An exoskeleton's foot is tied to the wearer's shoe by padded flaps. This part clamps the root of one flap to the metal footplate.

The flap is 96 mm wide and 3 mm thick. It lies flat for 15 mm from its edge and then turns up beside the shoe. The footplate has four M3 threads in a row, 26 mm apart, 7.5 mm in from the flap's edge.

- Pull: 150 N upward on the flap, if a swinging foot catches.
- A shoe rubs against it, so nothing may stand up or cut.
- The flap is replaced when worn.
- 400 a year.

The clamp has to spread four screws' grip over the whole flap, or the cloth would tear at the holes. A flat bar does that. I laser-cut it from 2 mm 7075-T6 sheet, countersink and anodise it.

It is 94 mm long, 1 mm short of the flap at each end. At 13 mm wide it stays inside the 15 mm flat, so the slack cloth turns up without bending over a metal edge. A hard pull does draw it up against the bar's lower edge.

Four countersunk holes take M3 screws at 26 mm pitch. The countersink is 1.7 mm deep, so 2 mm of sheet just holds it and the heads lie flush under the shoe. The corners are rounded 4 mm. Left square from the laser, the outer edges could cut shoe and cloth, so they have a 0.5 mm radius all round, top and bottom, filed or tumbled on ahead of anodising. A 150 N pull at the bar's edge pries it about its far edge and loads each screw with about 75 N. Undoing the screws frees a worn flap.

The model, in build123d:

```python
"""Binding batten. The origin is in the middle of its underside, which lies on the flap; the flap's edge is at x = -7.5."""

import math
from collections import namedtuple
from build123d import *

X = Vector(1, 0, 0)
Z = Vector(0, 0, 1)
PITCH = {2.5: 0.45, 3: 0.5, 4: 0.7, 5: 0.8, 6: 1, 8: 1.25, 10: 1.5, 18: 1, 27: 2}
CLEAR = {3: 3.4, 4: 4.5, 5: 5.5, 6: 6.6}
LEAD_IN = 0.4  # chamfer at the mouth of each seat and reamed hole
Holes = namedtuple("Holes", "kind d depth spots way blind along", defaults=(Z, False, X))
Batten = namedtuple("Batten", "name width length thickness screw screw_length pitch count")


BINDING_BATTEN = Batten("Binding batten", 13, 94, 2, 3, 12, 26, 4)


def place(origin=(0, 0, 0), z=Z, x=None):
    return Location(Plane(origin, x_dir=x, z_dir=z))


def arcs_face(arcs):
    """The face inside a closed run of arcs (start, middle, end) and sharp corners (point,), joined by straight lines."""
    with BuildSketch() as sketch:
        with BuildLine():
            for arc, following in zip(arcs, arcs[1:] + arcs[:1]):
                if len(arc) == 3:
                    ThreePointArc(*arc)
                if (Vector(arc[-1]) - Vector(following[0])).length > 1e-6:
                    Line(arc[-1], following[0])
        make_face()
    return sketch.face()


def outline(corners):
    """A polygon of corners (x, y) or (x, y, radius)."""
    arcs = []
    for k, corner in enumerate(corners):
        here = Vector(corner[:2])
        back, on = ((Vector(corners[i % len(corners)][:2]) - here).normalized() for i in (k - 1, k + 1))
        if len(corner) < 3 or not corner[2]:
            arcs.append((here,))
            continue
        half = math.acos(back.dot(on)) / 2
        reach, rise = corner[2] / math.tan(half), corner[2] / math.sin(half) - corner[2]
        arcs.append((here + back * reach, here + (back + on).normalized() * rise, here + on * reach))
    return arcs_face(arcs)


def panel(x0, x1, y0, y1, radius=0):
    return outline([(x0, y0, radius), (x1, y0, radius), (x1, y1, radius), (x0, y1, radius)])


def slab(face, z0, z1, mode=Mode.ADD, plane=Plane.XY):
    extrude(plane.offset(z0) * face, amount=z1 - z0, dir=plane.z_dir, mode=mode)


def pilot(holes):
    """Diameter and depth of the drill that goes first."""
    if holes.kind == "tap":
        return round(holes.d - PITCH[holes.d], 2), holes.depth + 2 * PITCH[holes.d]
    if holes.kind in ("ream", "slot"):
        return round(holes.d) - (0.2 if holes.d < 13 else 0.25), holes.depth + 0.6
    return CLEAR[holes.d] if holes.kind == "sunk" else holes.d, holes.depth


def mouth(holes):
    """Diameter of the countersink or lead-in."""
    return {"sunk": round(2.24 * holes.d, 2), **dict.fromkeys(("ream", "seat", "slot"), holes.d + 2 * LEAD_IN)}.get(holes.kind)


def drill(*table):
    for holes in table:
        core, core_depth = pilot(holes)
        r = (core if holes.kind == "sunk" else holes.d) / 2
        wide = mouth(holes) / 2 if mouth(holes) else r
        above = 0.06 * holes.d if holes.kind == "ream" else 0
        side = [(0, above), (wide, above), (wide, 0), (r, r - wide), (r, -holes.depth)]
        side += [(core / 2, -holes.depth), (core / 2, -core_depth), (0, -core_depth - 0.3 * core)] if holes.blind else [(0, -holes.depth)]
        cutter = revolve(Plane.XZ * outline(list(dict.fromkeys(side))), Axis.Z, mode=Mode.PRIVATE)
        with Locations(*[place(spot, holes.way) for spot in holes.spots]):
            add(cutter, mode=Mode.SUBTRACT)


def batten_spots(batten):
    return [(0, (k - (batten.count - 1) / 2) * batten.pitch) for k in range(batten.count)]


def batten_holes(batten, seat, kind, depth):
    """A batten's row of screw holes, which run down from seat."""
    return Holes(kind, CLEAR[batten.screw] if kind == "drill" else batten.screw, depth, [(seat * Pos(*spot)).position for spot in batten_spots(batten)], Plane(seat).z_dir)


def batten_sinks(batten):
    return batten_holes(batten, Pos(0, 0, batten.thickness), "sunk", batten.thickness)


def centred(size, radius=1):
    return panel(-size[0] / 2, size[0] / 2, -size[1] / 2, size[1] / 2, radius)


batten = BINDING_BATTEN

with BuildPart() as piece:
    slab(centred((batten.width, batten.length), 4), 0, batten.thickness)
    fillet([edge for face in piece.faces().filter_by(Plane.XY) for edge in face.edges()], 0.5)  # shoe and cloth rub on these edges
    drill(batten_sinks(batten))

result = piece.part
```
